- This part bolts a servo motor to its machine and carries the shaft's front bearing. 20,000 a year.
- Datum: mounting face, positive toward the machine; angles from the right, seen from the front.
- Machine: 130 mm square face, pilot 110 h7 x 6, four M8 bolts on a 145 circle at the corners, with 16.6 mm washer seats on the motor's side.
- Bearing: 62 mm outside, from -6 to -22. It takes 878 N across and up to 188 N along the shaft.
- Bearing plate: 100.95 mm across, front at +6, back at -5. Three M5 screws at radius 44 (30, 150, 270°) and a 4 mm peg at 90°, reaching -10. A 4 mm O-ring sits round it on a 100.2 mm seat.
- Motor frame: end at -13, bore 116 H7, arms 80 wide. Four M6 bolts at radius 66 (60, 150, 240, 330°) pull it up; their heads must not stand proud.
- The winding fills radii 39 to 54.5 behind -16.
- Shaft and face must run true within 0.04 mm; coolant outside.

The face must run true to the bearing, so pilot, face and bearing seat are turned in one chucking. The side toward the frame is turned too, and the holes are drilled. The web's rear side, ribs and pockets stay as die-cast in A380.

The bearing sits in a hub of 69 mm, with 3.5 mm of wall and a shoulder at -22. A 3 mm web with six ribs ties the hub to the rim. The hub passes inside the winding, and the ribs and screw bosses stop at -14.5, ahead of it.

The arms are 13 mm thick where they meet the frame. The bolt bosses are 12, and the corners beside them 5. Pockets behind the arms keep the walls thin. The frame covers them only in part: the gaps between its side fins open into them, so coolant gets in, and the O-ring on the spigot keeps it from the winding.

A spigot of 116.034 mm fits tightly in the frame's bore and carries an O-ring groove. The M6 heads sink 6.2 mm. A rebate of 107 mm leaves 3.4 mm for the 4 mm cord, a squeeze of 15 %.

The part in CadQuery (millimetres):

```python
"""Flange."""

import math
import cadquery as cq

STOCK = 0.5  # on cast faces that are machined
DRAFT, CORE_DRAFT = 1, 3  # outside; on cores
LEAD_IN = 0.5
CLEAR = {2: 2.2, 3: 3.4, 4: 4.5, 5: 5.5, 6: 6.6}  # clearance holes
FLANGE_W, FLANGE_R, FLANGE_T, CORNER_T, BOLT_BOSS_T = 130, 22, 13, 5, 12
PILOT_D, PILOT_H = 110, 6
MOUNT_CIRCLE, MOUNT_HOLE, BOLT_BOSS_R, WASHER_SEAT = 145, 9, 8.5, 16.6
TIE_R = 66
TIE_ANGLE = 60
TIE_CBORE = 11.5
TIE_SINK = 6.2
SEAL_D = 107
SEAL_DEPTH = 5.4
WEB_FACE, WEB_T, WEB_RIBS, WEB_RIB_T, WEB_BOSS_R, WEB_BOSS_END = -6.5, 3, 6, 4, 5, -14.5  # the ribbed web behind the bearing plate
WEB_RELIEF_R, WEB_RELIEF_Z = 52.2, -5.5  # cores out the rim where the web meets it
HUB_D, HUB_END, HUB_HOLE = 69, -25, 55  # seat and shoulder of the fixed bearing
SPIGOT_H, SPIGOT_TIGHT, SPIGOT_WALL = 4.8, 0.034, 3.2  # n6 in H7 at both ends of the frame: they hold the shaft square to the mounting face
GROOVE_AT = 1
GROOVE_W = 2.2
GROOVE_DEPTH = 1.15
CORING_WALL, CORING_IN, CORING_FLOOR = 2.4, 59.1, -4.5  # pockets behind the arms, open toward the frame
ARM_HALF, CORNER_FLAT = 40, 50.5  # the recessed corners run from (40, 50.5) to (50.5, 40)
FRONT_BORE = 116
PLATE_D = 101
PLATE_SCREW_R = 44
PLATE_SCREW_ANGLE = 30
PEG_ANGLE = 90
PEG_HOLE = 4.5
PEG_DEPTH = 4.5
FRONT_BEARING = (30, 62, 16)
FRONT_SEAT = -6  # front face of the fixed bearing
FRONT_SHOULDER = FRONT_SEAT - FRONT_BEARING[2]


def polar(radius, angle):
    return radius * math.cos(math.radians(angle)), radius * math.sin(math.radians(angle))


def circle_of(radius, count, first=0):
    return [polar(radius, first + 360 * k / count) for k in range(count)]


def spun(points, angle):
    c, s = polar(1, angle)
    return [(x * c - y * s, x * s + y * c) for x, y in points]


def lean(height, angle=CORE_DRAFT):
    return height * math.tan(math.radians(angle))


def turned(points):
    """A round feature from its (radius, z) outline."""
    return cq.Workplane("XZ").polyline(points).close().revolve(360, (0, 0, 0), (0, 1, 0))


def boss(radius, z0, z1, angle=CORE_DRAFT):
    """A boss or core pin that narrows from z0 to z1."""
    return turned([(0, z0), (radius, z0), (radius - lean(abs(z1 - z0), angle), z1), (0, z1)])


def rounds(one, places):
    """That boss or pin at each place."""
    return cq.Workplane("XY").pushPoints(places).eachpoint(lambda loc: one.val().moved(loc))


def spigot_outline(bore):
    """(radius, distance from the seating face) along a spigot with its O-ring groove."""
    r = (bore + SPIGOT_TIGHT) / 2
    floor, far = r - GROOVE_DEPTH, GROOVE_AT + GROOVE_W
    return [(r, 0), (r, GROOVE_AT), (floor, GROOVE_AT), (floor, far), (r, far), (r, SPIGOT_H - LEAD_IN), (r - LEAD_IN, SPIGOT_H)]


TIE_BOLTS = circle_of(TIE_R, 4, TIE_ANGLE)
MOUNT_HOLES = circle_of(MOUNT_CIRCLE / 2, 4, 45)
PLATE_SCREWS = circle_of(PLATE_SCREW_R, 3, PLATE_SCREW_ANGLE)
PEG_AT = polar(PLATE_SCREW_R, PEG_ANGLE)


def arms_casting(top, back):
    """Four arms that meet the frame, and the bolt bosses between them."""
    end, root, reach = FLANGE_W / 2, ARM_HALF + BOLT_BOSS_R * math.sqrt(2), MOUNT_CIRCLE / 2
    bolt_boss = spun([(reach, -BOLT_BOSS_R), (reach + BOLT_BOSS_R, 0), (reach, BOLT_BOSS_R)], 45)
    profile = cq.Workplane("XY").moveTo(end, -ARM_HALF)
    for k in range(4):
        a, b, c, tip, d, e, f = spun([(end, ARM_HALF), (root, ARM_HALF), *bolt_boss, (ARM_HALF, root), (ARM_HALF, end)], 90 * k)
        profile = profile.lineTo(*a).lineTo(*b).lineTo(*c).threePointArc(tip, d).lineTo(*e).lineTo(*f)
    arms = cq.Face.makeFromWires(profile.close().val())
    arms = arms.fillet2D(1, [v for v in arms.Vertices() if math.hypot(v.X, v.Y) < MOUNT_CIRCLE / 2 - 3])
    arms = arms.fillet2D(1.2, [v for v in arms.Vertices() if max(abs(v.X), abs(v.Y)) > FLANGE_W / 2 - 0.01])
    outline = arms.outerWire()
    foot = outline.offset2D(-lean(top - back, DRAFT), "intersection")[0]
    return cq.Workplane(obj=cq.Solid.makeLoft([outline.translate(cq.Vector(0, 0, top)), foot.translate(cq.Vector(0, 0, back))], True))


def flange_casting():
    back, room = -FLANGE_T - STOCK, FRONT_BORE / 2 - SPIGOT_WALL
    floor, web, bore, seat = WEB_FACE + STOCK, WEB_FACE - WEB_T, PLATE_D / 2 - STOCK, FRONT_BEARING[1] / 2 - STOCK
    casting = (
        cq.Workplane("XY", origin=(0, 0, STOCK))
        .placeSketch(cq.Sketch().rect(FLANGE_W, FLANGE_W).vertices().fillet(FLANGE_R))
        .extrude(-CORNER_T - STOCK, taper=DRAFT)
    )
    casting = casting.union(arms_casting(STOCK, back))
    casting = casting.union(turned([(0, STOCK), (PILOT_D / 2 + STOCK + 0.2, STOCK), (PILOT_D / 2 + STOCK, PILOT_H + STOCK), (0, PILOT_H + STOCK)]))
    casting = casting.union(boss(FRONT_BORE / 2 + STOCK + 0.2, back, -FLANGE_T - SPIGOT_H - STOCK))
    casting = casting.cut(turned([(0, -FLANGE_T - SPIGOT_H - STOCK), (room, -FLANGE_T - SPIGOT_H - STOCK), (room - 0.5, WEB_RELIEF_Z - 0.5), (room - 1, WEB_RELIEF_Z),
                                  (WEB_RELIEF_R + 0.7, WEB_RELIEF_Z), (WEB_RELIEF_R + 0.2, WEB_RELIEF_Z - 0.5), (WEB_RELIEF_R, web), (0, web)]))
    casting = casting.union(turned([(0, web), (HUB_D / 2 + 1.4, web), (HUB_D / 2 + 0.4, web - 1), (HUB_D / 2, HUB_END), (0, HUB_END)]))
    ribs = (  # ribs tie the hub, the screws' bosses and the peg's to the spigot
        cq.Workplane("XY", origin=(0, 0, WEB_RELIEF_Z))
        .polarArray((HUB_D / 2 + room) / 2, PLATE_SCREW_ANGLE, 360, WEB_RIBS)
        .rect(room - HUB_D / 2 + 3, WEB_RIB_T)
        .extrude(WEB_BOSS_END - WEB_RELIEF_Z, taper=4)
    )
    casting = casting.union(ribs)
    casting = casting.union(rounds(boss(WEB_BOSS_R, web, WEB_BOSS_END, 4), [*PLATE_SCREWS, PEG_AT]))
    casting = casting.cut(turned([(0, PILOT_H + STOCK), (SEAL_D / 2 - STOCK, PILOT_H + STOCK), (SEAL_D / 2 - STOCK - 0.3, PILOT_H - SEAL_DEPTH + STOCK),
                                  (bore, PILOT_H - SEAL_DEPTH + STOCK), (bore - 0.5, floor), (seat + 0.2, floor), (seat - 0.5, FRONT_SHOULDER + STOCK),
                                  (HUB_HOLE / 2 + 0.3, FRONT_SHOULDER + STOCK), (HUB_HOLE / 2, HUB_END), (0, HUB_END)]))
    # the bolt bosses end short of the frame
    behind = cq.Workplane("XY", origin=(0, 0, back))
    casting = casting.cut(behind.polarArray(MOUNT_CIRCLE / 2 + 3.5, 45, 360, 4).rect(21, 19).extrude(-BOLT_BOSS_T - back))
    # room for an M8 washer
    washers = cq.Workplane("XY", origin=(0, 0, back)).pushPoints(MOUNT_HOLES).circle(WASHER_SEAT / 2).extrude(-BOLT_BOSS_T - back)
    casting = casting.cut(washers)
    casting = casting.cut(rounds(boss(MOUNT_HOLE / 2 - 0.2, -BOLT_BOSS_T, STOCK), MOUNT_HOLES))
    casting = casting.cut(rounds(boss(TIE_CBORE / 2 - 0.2, STOCK, -TIE_SINK + STOCK, 4), TIE_BOLTS))
    casting = casting.cut(rounds(boss(CLEAR[6] / 2 - 0.2, -TIE_SINK + STOCK, back, 4), TIE_BOLTS))
    wall, side, neck, rib = FLANGE_W / 2 - CORING_WALL, ARM_HALF - CORING_WALL, CORNER_FLAT + 1, CORING_WALL / 2
    pockets = (  # a quarter of them
        cq.Sketch()
        .polygon([(rib, rib), (wall, rib), (wall, side), (neck, side), (side, neck), (side, wall), (rib, wall), (rib, rib)])
        .circle(CORING_IN, mode="s")
        .push([TIE_BOLTS[0]])
        .circle(TIE_CBORE / 2 + 1.6, mode="s")
    )
    for face in pockets:
        rounded = face.fillet2D(1, face.Vertices())
        pocket = cq.Solid.extrudeLinear(rounded, cq.Vector(0, 0, CORING_FLOOR - back), 3.2).translate(cq.Vector(0, 0, back))
        for k in range(4):
            casting = casting.cut(cq.Workplane(obj=pocket).rotate((0, 0, 0), (0, 0, 1), 90 * k))
    casting = casting.cut(rounds(boss(1.9, WEB_BOSS_END, floor, 3.5), PLATE_SCREWS))
    casting = casting.cut(rounds(boss(1.9, floor, WEB_FACE - PEG_DEPTH + STOCK, 5), [PEG_AT]))
    return casting


FLANGE_OUTSIDE = [(SEAL_D / 2, PILOT_H), (PILOT_D / 2 - LEAD_IN, PILOT_H), (PILOT_D / 2, PILOT_H - LEAD_IN), (PILOT_D / 2, 0), (FLANGE_W * 0.65, 0)]
FLANGE_INSIDE = [(SEAL_D / 2 + 0.3, PILOT_H), (SEAL_D / 2, PILOT_H - 0.6), (SEAL_D / 2, PILOT_H - SEAL_DEPTH), (PLATE_D / 2 + LEAD_IN, PILOT_H - SEAL_DEPTH),
                 (PLATE_D / 2, PILOT_H - SEAL_DEPTH - LEAD_IN), (PLATE_D / 2, WEB_FACE), (FRONT_BEARING[1] / 2 + LEAD_IN, WEB_FACE),
                 (FRONT_BEARING[1] / 2, WEB_FACE - LEAD_IN), (FRONT_BEARING[1] / 2, FRONT_SHOULDER), (HUB_HOLE / 2 - 0.5, FRONT_SHOULDER)]

far, near = FLANGE_W * 0.65, PLATE_D / 2
flange = flange_casting()
flange = flange.cut(turned([*FLANGE_INSIDE[::-1], *FLANGE_OUTSIDE[1:], (far, PILOT_H + 2), (FLANGE_INSIDE[-1][0], PILOT_H + 2)]))
spigot = [(far, 0), *spigot_outline(FRONT_BORE), (near, SPIGOT_H), (near, SPIGOT_H + 2), (far, SPIGOT_H + 2)]
flange = flange.cut(turned([(r, -FLANGE_T - d) for r, d in spigot]))
mounting_face = cq.Workplane("XY")
flange = flange.copyWorkplane(mounting_face).pushPoints(MOUNT_HOLES).hole(MOUNT_HOLE)
flange = flange.copyWorkplane(mounting_face).pushPoints(TIE_BOLTS).cboreHole(CLEAR[6], TIE_CBORE, TIE_SINK)
flange = flange.copyWorkplane(mounting_face).pushPoints(PLATE_SCREWS).hole(5)
flange = flange.copyWorkplane(cq.Workplane("XY", origin=(0, 0, WEB_FACE))).pushPoints([PEG_AT]).hole(PEG_HOLE, PEG_DEPTH)

result = flange
```
